- Platform of a classroom robot car; everything is fixed to it. 5,000 a year.
- Datum: centreline x = 0; y runs rearward, with the axle at y = 7. Millimetres, M3 screws.
- Caster: 30 x 23 pattern about (0, 121). Motor driver: 37 x 37 about (0, 65.5). Cell holder: (0, 58.1), (0, 87.9). Gripper: (±26, 121). Line sensors: (±7.75, -28).
- Drive hangers, 3 x 10 in section with 14 wide heads: (±27.6, 27.6), (±49, 27.6). Nuts on the inner pair rise into the plate and need a spanner from above.
- Discs of 26 diameter, between x = ±21.5 and ±23.5 on the axle line, rise 1.8 into the plate.
- Rocker switch: opening 8.5 x 13.5 at (40, 118).
- Tyres fill x = ±52.5 to ±77.5, y = -25.5 to 39.5; shield them from the front.
- Wires must pass through. Pupils want spare M3 places.
- Load: 20 N anywhere between the axle and y = 133.

Almost everything asked for is a hole in a flat platform, so I cut it from 3 mm acrylic by laser in one pass. At 5,000 a year a mould this large is slow to pay back, and it would freeze the pattern.

Behind the bumper the plate is 100 mm wide, 2.5 mm clear of each tyre. The bumper spreads to 151 mm and covers all but 2 mm of the tyres' outer edges.

Hanger slots are 3.5 x 10.3 mm; the outer pair breaks through the edge as notches. Openings of 10.5 x 14 mm beside the inner slots admit the nuts and the spanner. Cross-shaped openings clear the discs.

Bending is worst at the rear wire slots: 573 N·mm on 116 mm³, or 4.9 MPa.

Twenty spare 3.3 mm holes and the 3.8 mm bumper slots take M3 screws. The nose also has six small windows and a 19 mm hole.

The model, in CadQuery:

```python
"""Chassis plate."""

import math

import cadquery as cq

TYRE_R = 32.5
AXLE_Y = 7
BOX_H = 22.4
BOX_HALF = 9.2
MOUNT_X = 20.6
DISC_AT = -16.8
SHEET = 3
UNDER = TYRE_R + BOX_H / 2
DECK = UNDER + SHEET
PLATE_HALF, NOSE_Y, TAIL_Y, TAIL_CORNER_Y = 50, -68.5, 141.5, 128
BUMPER_TIP, BUMPER_BLEND, BUMPER_SHOULDER = (75.5, -38), (71.2, -47.8), (61, -56.3)
BUMPER_SLOT, CROSS_SLOT_Y, CROSS_SLOT_L, SLOT_W = ((38.6, -55.7), (64, -42)), -56.5, 66, 3.8
WINDOW_X, WINDOW_Y, WINDOW = (25.2, 33.2, 41.2), -36.2, (4.4, 7.6)
SPARE_HOLES = [(60, -51), (54.3, -54.4), (48.3, -57.8), (54.2, -41.2), (25.7, -51), (42.7, -28), (40.5, -22.8)]
REAR_HOLES = [(43, 70), (36, 75), (43, 82)]
WIRE_HOLES, WIRE_HOLE_D = [(33.6, -12), (43, 53), (43, 60)], 4.5
NOSE_HOLE_Y, NOSE_HOLE_D = -39.5, 19
LEAD_SLOT_X, LEAD_SLOT_Y, LEAD_SLOT = 39, (91, 105), (10, 5)
HATCH_Y, HATCH = 22, (13.5, 8.5)  # for the line sensors' wires
SWITCH_AT = (40, 118)
SWITCH_HOLE = (8.5, 13.5)
M3_CLEAR = 3.3
BRACKET_W = 10
BRACKET_FACE = 50.5
SLOT_PLAY = (0.5, 0.3)
MOTOR_X = BRACKET_FACE - SHEET - BOX_HALF
BRACKET_X = (MOTOR_X - BOX_HALF - SHEET / 2, MOTOR_X + BOX_HALF + SHEET / 2)
BRACKET_Y = AXLE_Y + MOUNT_X
NUT_WAY, DISC_WAY = (10.5, 14), (8, 22)  # openings for the upper nuts with their spanner, and for the encoder discs
DRIVER_PILLAR_L = 8
CASTER_Y = 121
CASTER_HOLES = (30, 23)
HOLDER_Y = 73
CELL_PITCH = 14.9
GRIPPER_SCREW_X = 26
DRIVER_AT = (0, 65.5, DECK + DRIVER_PILLAR_L)
DRIVER_HOLES = 37
LINE_X = 7.75
LINE_Y = -38
LINE_HOLE_Y = 10


def corners(wide, long, y=0):
    return [(sx * wide / 2, y + sy * long / 2) for sy in (-1, 1) for sx in (-1, 1)]


def both_sides(points):
    return [(side * x, y) for x, y in points for side in (-1, 1)]


def rounded(points, size, radius):
    return cq.Workplane("XY").pushPoints(points).rect(*size).extrude(SHEET).edges("|Z").fillet(radius)


LINE_HOLES = both_sides([(LINE_X, LINE_Y + LINE_HOLE_Y)])
DRIVER_POSTS = corners(DRIVER_HOLES, DRIVER_HOLES, DRIVER_AT[1])
CASTER_POSTS = corners(*CASTER_HOLES, CASTER_Y)
GRIPPER_SCREWS = both_sides([(GRIPPER_SCREW_X, CASTER_Y)])
HOLDER_SCREWS = [(0, HOLDER_Y + side * CELL_PITCH) for side in (-1, 1)]

flip = lambda p: (-p[0], p[1])
plate = (
    cq.Workplane("XY")
    .moveTo(*flip(BUMPER_SHOULDER))
    .threePointArc((0, NOSE_Y), BUMPER_SHOULDER)
    .threePointArc(BUMPER_BLEND, BUMPER_TIP)
    .lineTo(PLATE_HALF, BUMPER_TIP[1])
    .lineTo(PLATE_HALF, TAIL_CORNER_Y)
    .threePointArc((0, TAIL_Y), (-PLATE_HALF, TAIL_CORNER_Y))
    .lineTo(-PLATE_HALF, BUMPER_TIP[1])
    .lineTo(*flip(BUMPER_TIP))
    .threePointArc(flip(BUMPER_BLEND), flip(BUMPER_SHOULDER))
    .close()
    .extrude(SHEET)
)
plate = plate.edges("|Z").filter(lambda e: abs(e.Center().y - BUMPER_TIP[1]) < 0.01).fillet(1)
plate = plate.edges("|Z").filter(lambda e: abs(e.Center().y - TAIL_CORNER_Y) < 0.01).fillet(3)

# bumper slots, windows and spare holes
(x0, y0), (x1, y1) = BUMPER_SLOT
slot_length = math.hypot(x1 - x0, y1 - y0) + SLOT_W
slot_angle = math.degrees(math.atan2(y1 - y0, x1 - x0))
for side in (1, -1):
    plate = (
        plate.pushPoints([(side * (x0 + x1) / 2, (y0 + y1) / 2)])
        .slot2D(slot_length, SLOT_W, side * slot_angle)
        .cutBlind(SHEET)
    )
plate = (
    plate.pushPoints([(0, CROSS_SLOT_Y)])
    .slot2D(CROSS_SLOT_L, SLOT_W)
    .cutBlind(SHEET)
    .pushPoints(both_sides([(x, WINDOW_Y) for x in WINDOW_X]))
    .rect(*WINDOW)
    .cutBlind(SHEET)
    .pushPoints(
        both_sides(SPARE_HOLES + REAR_HOLES)
        + LINE_HOLES
        + DRIVER_POSTS
        + HOLDER_SCREWS
        + CASTER_POSTS
        + GRIPPER_SCREWS
    )
    .circle(M3_CLEAR / 2)
    .cutBlind(SHEET)
    .pushPoints(both_sides(WIRE_HOLES))
    .circle(WIRE_HOLE_D / 2)
    .cutBlind(SHEET)
    .pushPoints([(0, NOSE_HOLE_Y)])
    .circle(NOSE_HOLE_D / 2)
    .cutBlind(SHEET)
)

# ways for the wires
plate = (
    plate.cut(rounded(both_sides([(LEAD_SLOT_X, y) for y in LEAD_SLOT_Y]), LEAD_SLOT, 1))
    .cut(rounded([(0, HATCH_Y)], HATCH, 1))
    .cut(rounded([SWITCH_AT], SWITCH_HOLE, 0.5))
)

# slots and notches for the brackets, with room for the upper nuts
plate = (
    plate.pushPoints(both_sides([(x, BRACKET_Y) for x in BRACKET_X]))
    .rect(SHEET + SLOT_PLAY[0], BRACKET_W + SLOT_PLAY[1])
    .cutBlind(SHEET)
    .cut(rounded(both_sides([(BRACKET_X[0] - SHEET / 2 - NUT_WAY[0] / 2, BRACKET_Y)]), NUT_WAY, 0.5))
)

# cross-shaped openings over the encoder discs
DISC_OPENINGS = both_sides([(MOTOR_X + DISC_AT - 0.5, AXLE_Y)])
plate = (
    plate.cut(rounded(DISC_OPENINGS, DISC_WAY, 1))
    .pushPoints(DISC_OPENINGS)
    .rect(13, 7)
    .cutBlind(SHEET)
)

result = plate
```
